This block holds one end of the roller that tensions a printer's belt. It stands on the near rail; the datum is the centreline of the rail's inner slot, on the rail's top, directly below the roller's axis. The slot takes M3 nuts, and the block must slide along it and then lock.

A 608 bearing (8 x 22 x 7 mm) sits 23 mm up. Its belt-side face is 12.5 mm from the slot line toward the belt, and the 8 mm axle runs on outward through the block. The belt pulls forward with 40 N, all the time. To set it, an M3 screw pulls the block back from behind, 8 mm toward the belt from the slot line and 7.5 mm up. A bed at 60 °C ends about 12 mm away. Ten a year.

A steady 40 N acting 23 mm up bends the block by 0.92 N m along the rail. The upright wall is 9 mm thick and 27 mm long, so the stress is 920 / (9 x 27² / 6) = 0.8 MPa. Printed PLA carries that, though creep beside the warm bed has to be tested.

The bearing goes in from the belt side against a lip, in a seat bored to 21.96 mm after printing so that it grips the outer ring. A shallow relief keeps the inner ring free. About 2.5 mm of wall surrounds the seat.

A toe on the outer side takes two M3 screws, 15 mm apart, over 4 mm of material. A 7 mm radius joins toe and wall. The block prints on its side so that its layers follow that radius. The rear end has a 4 mm hole, 7.5 mm deep, for a heat-set insert and the tip of the tensioning screw.

The model, in OpenSCAD:

```openscad
// Rear block.

$fn = 96;

CLEAR_3 = 3.4;
RAIL = 40;
FOOT_T = 4;  // under the head of each M3 that holds a printed piece to a slot nut
REAR_Z = 63;
AXLE_D = 8;
BLOCK_W = 27;
BLOCK_BACK = -12.5;
BLOCK_FACE = -3.5;
BLOCK_TOE = 6;
BLOCK_CROWN = 13.5;
BLOCK_PITCH = 15;
BLOCK_BLEND = 7;
BLOCK_SEAT = 21.96;
JACK_Y = (BLOCK_BACK + BLOCK_FACE) / 2;
JACK_Z = 7.5;
JACK_DEPTH = 7.5;

height = REAR_Z - RAIL;
jack = 1;  // side of the jack screw: 1 or -1, 0 for none
top = height + BLOCK_CROWN;
eps = 0.01;

// Side outline in (y, z), with the blend between foot and face.
module side() {
    polygon(concat(
        [[BLOCK_BACK, 0], [BLOCK_TOE, 0], [BLOCK_TOE, FOOT_T]],
        [for (i = [0 : 24])
            let (a = 270 - i * 90 / 24)
            [BLOCK_FACE + BLOCK_BLEND + BLOCK_BLEND * cos(a),
             FOOT_T + BLOCK_BLEND + BLOCK_BLEND * sin(a)]],
        [[BLOCK_FACE, top], [BLOCK_BACK, top]]
    ));
}

// Stepped bore, opening at z = 0 and running up through the block.
module seat() {
    r = BLOCK_SEAT / 2;
    axle_r = (AXLE_D + 1) / 2;
    depth = BLOCK_FACE - BLOCK_BACK;
    rotate_extrude()
        polygon([
            [0, -eps], [r + 0.4, -eps], [r + 0.4, 0], [r, 0.4],
            [r, 7], [15 / 2, 7], [15 / 2, 7.4],
            [axle_r, 7.4], [axle_r, depth + eps], [0, depth + eps]
        ]);
}

module foot_screw() {
    translate([0, 0, -eps])
        cylinder(d = CLEAR_3, h = FOOT_T + 2 * eps);
    translate([0, 0, FOOT_T])
        cylinder(d = 6.2, h = BLOCK_BLEND);
}

difference() {
    rotate([90, 0, 90])
        linear_extrude(BLOCK_W, center = true)
            side();

    translate([0, BLOCK_BACK, height])
        rotate([-90, 0, 0])
            seat();

    for (s = [-1, 1])
        translate([s * BLOCK_PITCH / 2, 0, 0])
            foot_screw();

    // for an insert, and the screw's tip beyond it
    if (jack != 0)
        translate([jack * (BLOCK_W / 2 + eps), JACK_Y, JACK_Z])
            rotate([0, -jack * 90, 0])
                cylinder(d = 4, h = JACK_DEPTH + eps);
}
```
